This fitting goes through a bath's floor, holds the plug's mechanism and lets the overflow in. Heights are from the bath's top face.

- Bath: 52 mm hole in a 75 mm recess, floor 40 to 50 mm thick. An overflow channel opens all round the hole from -8 to -25 and must drain with the plug shut.
- A rubber washer, 2 mm thick, lies on the bath.
- Below the floor a collar with an inside G1 1/2 thread starts 2 mm under it, with a shoulder 27 mm further down.
- Cartridge: 17 mm across, with an M8 stud 10 mm long. The shut plug's rubber lip, 44.6 mm across, hangs 57.5 mm above the cartridge's seat.
- A bather puts 1,000 N on the cartridge.
- Passage at least 700 mm²; visible in the bath.
- 50,000 a year.

The bather's load and the visible flange call for brass. CW617N is hot stamped as a flanged cup with its ports, then turned, polished and chromed.

The flange is 68 mm, the shank 49 mm. The G1 1/2 thread reaches 65 mm below the bath's top face, so about 10 mm engages under a 50 mm floor, and under a 40 mm floor the end still clears the collar's shoulder.

The cartridge stands on a web 10 mm thick, deep enough for its stud. Three spokes, 3 mm wide, carry the hub: 333 N over 10.8 mm gives 333 x 10.8 / 50 = 72 MPa each. Past the cartridge, about 720 mm² stays open.

Two windows of 30 x 14 mm, from -9 to -23, face the channel below the plug's seat. Their rounded corners suit a cutter. The seat is a cone from 48 to 41 mm across and 2 mm deep, placed so that it bends the lip up by 1.3 mm.

CAD program (CadQuery, mm):

```python
"""Waste body, from its lower end up; the bath's top face is at z = 65.3."""

from math import radians, tan
import cadquery as cq

G_R, G_MINOR_R, G_PITCH = 47.8 / 2, 44.85 / 2, 2.309  # ISO 228 G1 1/2, as in the collar
G_FLANK, G_ROOT = 55 / 2, 0.385  # its flank angle, and its width at the root
PLAY = 0.2
BODY_H = 70
FLANGE_R, FLANGE_T, FLANGE_EDGE, CROWN_R = 34, 2.7, 1.9, 28
SHANK_R, SHANK_Z, SHANK_BEVEL = 24.5, 33.5, 1  # passes the 52 hole of a bath
THREAD_H, RELIEF_R, THREAD_LEAD = 29.5, 22.3, 1.6
BORE_R, SEAT_R, SEAT_H = 20.5, 24, 2
WEB_T, HUB_R, PORT_R, SPOKES, SPOKE_W, WEB_ROUND = 10, 7.5, 18.3, 3, 3, 2.5
WINDOW_W = 30
WINDOW_H = 14
WINDOW_Z = 49
WINDOW_ROUND = 5.5
STUD_D = 8


def slope(angle):
    return tan(radians(angle))


def turned(profile, rounds=()):
    """Revolves (r, z) corners about z; rounds: (corner's number, radius)."""
    section = cq.Sketch().polygon([*profile, profile[0]])
    for k, radius in rounds:
        corner = cq.selectors.NearestToPointSelector((*profile[k], 0))
        section = section.reset().vertices(corner).fillet(radius)
    return cq.Workplane("XZ").placeSketch(section.reset()).revolve(360, (0, 0, 0), (0, 1, 0))


def helix(half, z, turns):
    """Single turns of a right-hand G1 1/2 thread that starts on +x at height z; half: (r, z) corners of the upper flank."""
    path = cq.Wire.makeHelix(G_PITCH, G_PITCH, G_R)
    profile = [*half, *[(r, -h) for r, h in half[::-1] if h]]
    turn = cq.Workplane("XZ").polyline(profile).close().sweep(path, isFrenet=True)
    return [turn.translate((0, 0, z + k * G_PITCH)) for k in range(turns)]


def thread_groove(root, past):
    """The upper flank of a groove, from its root to a radius past the crests."""
    return [(root, G_ROOT / 2), (past, G_ROOT / 2 + abs(past - root) * slope(G_FLANK))]


MALE_GROOVE = thread_groove(G_MINOR_R, G_R + PLAY)


def web_ports():
    return (
        cq.Sketch()
        .circle(PORT_R)
        .circle(HUB_R, mode="s")
        .parray(BORE_R / 2, 0, 360, SPOKES)
        .rect(BORE_R, SPOKE_W, mode="s")
        .reset()
        .vertices()
        .fillet(WEB_ROUND)
        .reset()
    )


under = BODY_H - FLANGE_T
body = turned([(0, 0), (G_R - THREAD_LEAD, 0), (G_R, THREAD_LEAD), (G_R, THREAD_H), (RELIEF_R, THREAD_H), (RELIEF_R, SHANK_Z), (G_R, SHANK_Z),
               (SHANK_R, SHANK_Z + SHANK_BEVEL), (SHANK_R, under), (FLANGE_R, under), (FLANGE_R, under + FLANGE_EDGE),
               (CROWN_R, BODY_H), (SEAT_R, BODY_H), (BORE_R, BODY_H - SEAT_H), (BORE_R, WEB_T), (0, WEB_T)],
              [(8, 0.4), (9, 0.4), (10, 0.8), (12, 1), (14, 0.4)])
for turn in helix(MALE_GROOVE, -G_PITCH, round(THREAD_H / G_PITCH) + 2):
    body = body.cut(turn)

# one spoke points along +y
ports = cq.Workplane("XY").transformed(rotate=(0, 0, 90)).placeSketch(web_ports()).extrude(WEB_T)
stud_hole = cq.Workplane("XY").circle(STUD_D / 2).extrude(WEB_T)  # M8
window = (
    cq.Workplane("XY", origin=(0, 0, WINDOW_Z))
    .box(WINDOW_W, 2 * FLANGE_R, WINDOW_H)
    .edges("|Y")
    .fillet(WINDOW_ROUND)
)

result = body.cut(ports).cut(stud_hole).cut(window)
```
